- Sits between a set screw and a spindle thread, and stops the spindle turning under vibration without marking its thread.
- Distances are from the spindle's axis, along a hole square to it.
- The thread's crests, M16 in tempered steel, are at 8 mm.
- The hole is 6.8 mm across out to 14.45 mm, then tapped M8 to its mouth at 38.45 mm.
- The set screw is M8 × 16. Tightened, it must lie below the mouth and stay in full thread.
- The pad is dropped in from the mouth and must slide freely. It is pressed hard each time the clamp is set, then released.
- Grease and workshop dust. 4,000 a year.

The pad has to give way before the spindle thread does, so it is brass, parted from rod and tumbled.

Its diameter is 6.6 mm. That passes the 6.8 mm hole and the core of the M8 thread above it.

The length decides where the screw ends up. Between the crests and the mouth there are 30.45 mm, and the screw takes 16, so anything over 14.45 mm would leave the screw standing out. At 13.5 mm the screw sits about 1 mm below the mouth, and its inner end is at 21.5 mm, 7 mm short of the end of the tapping, so it stays in full thread as the brass beds in.

Both ends have 0.5 mm chamfers. They help the pad into the hole, and they let it go in either way round.

The model, in CadQuery:

```python
"""Lock pad. Z runs outward along the hole, from the end on the thread's crests, 8 mm from the spindle's axis."""

import cadquery as cq

EDGE = 0.5
PAD_D, PAD_L = 6.6, 13.5

result = (
    cq.Workplane("XY")
    .circle(PAD_D / 2)
    .extrude(PAD_L)
    .edges("%CIRCLE")
    .chamfer(EDGE)
)
```
